The deck of our robot has an access opening on each side, and each needs a lid. Take x outward from the turret's axis and y toward the rear. The opening runs from x 77 to 119 and y −62 to 62; the deck's straight edge is at x 126.

M3 screws are available at x 82 and x 113.5, both at y ±72. The outer pair also holds the deck to its posts. A bolt head 7.6 mm across stands on the deck at (62.5, 0), and the turret's rubber stops reach out to x 49. The turret turns 12.5 mm above the deck.

Expect a hand to lean on it with 100 N. Two per robot makes 100 a year, and I'd like one part for left and right.

A flat lid is enough here, because the deck supports it all round the opening. I use 1.5 mm 5052-H32, laser-cut, tumbled and anodised grey. With 100 N in the middle of the 42 mm span, and about 50 mm of width helping, the stress is near 56 MPa. The sheet yields at about 190 MPa.

The main inner edge is at x 74. That laps the opening by 3 mm and stays clear of the bolt head. A tab reaches in to x 60 between y 10 and 42, past the bolt and still 11 mm from the rubber stops. The outer edge overhangs the deck by 2 mm, and the rear outer corner is cut off at a slant.

The four holes are plain 3.4 mm clearance holes, with no countersinks and no bends. The lid can therefore be turned over to serve the other side.

The part in FreeCAD (millimetres):

```python
"""Side lid."""

import math

import FreeCAD as App
import Part
from FreeCAD import Vector

CLEAR = {2: 2.4, 3: 3.4, 4: 4.5, 5: 5.5}
SHEET_T = 1.5
POST_X = 113.5
POST_Y = 72
SIDE_Y = 92
DECK_W = 126
LID_SCREW_X = 82


def outline(corners):
    """A closed outline through corners (x, y, radius)."""
    points = [Vector(x, y, 0) for x, y, _ in corners]
    arcs = []
    for i, (_, _, radius) in enumerate(corners):
        point = points[i]
        to_last = (points[i - 1] - point).normalize()
        to_next = (points[(i + 1) % len(points)] - point).normalize()
        half = to_last.getAngle(to_next) / 2
        setback = radius / math.tan(half)
        inward = (to_last + to_next).normalize()
        middle = point + inward * (radius / math.sin(half) - radius)
        arcs.append((point + to_last * setback, middle, point + to_next * setback))

    edges = []
    for i, (start, middle, end) in enumerate(arcs):
        edges.append(Part.LineSegment(arcs[i - 1][2], start).toShape())
        edges.append(Part.Arc(start, middle, end).toShape())
    return Part.Face(Part.Wire(edges))


edge = DECK_W + 2
part = outline([(74, -SIDE_Y + 4, 4), (edge, -SIDE_Y + 4, 4), (edge, 68, 6), (edge - 20, SIDE_Y + 14, 6), (74, SIDE_Y + 14, 4),
                (74, 42, 3), (60, 28, 3), (60, 10, 3), (74, 10, 3)]).extrude(Vector(0, 0, SHEET_T))
holes = [Part.makeCylinder(CLEAR[3] / 2, SHEET_T + 2, Vector(x, end * POST_Y, -1))
         for x in (LID_SCREW_X, POST_X) for end in (-1, 1)]

result = part.cut(holes)
Part.show(result)
```
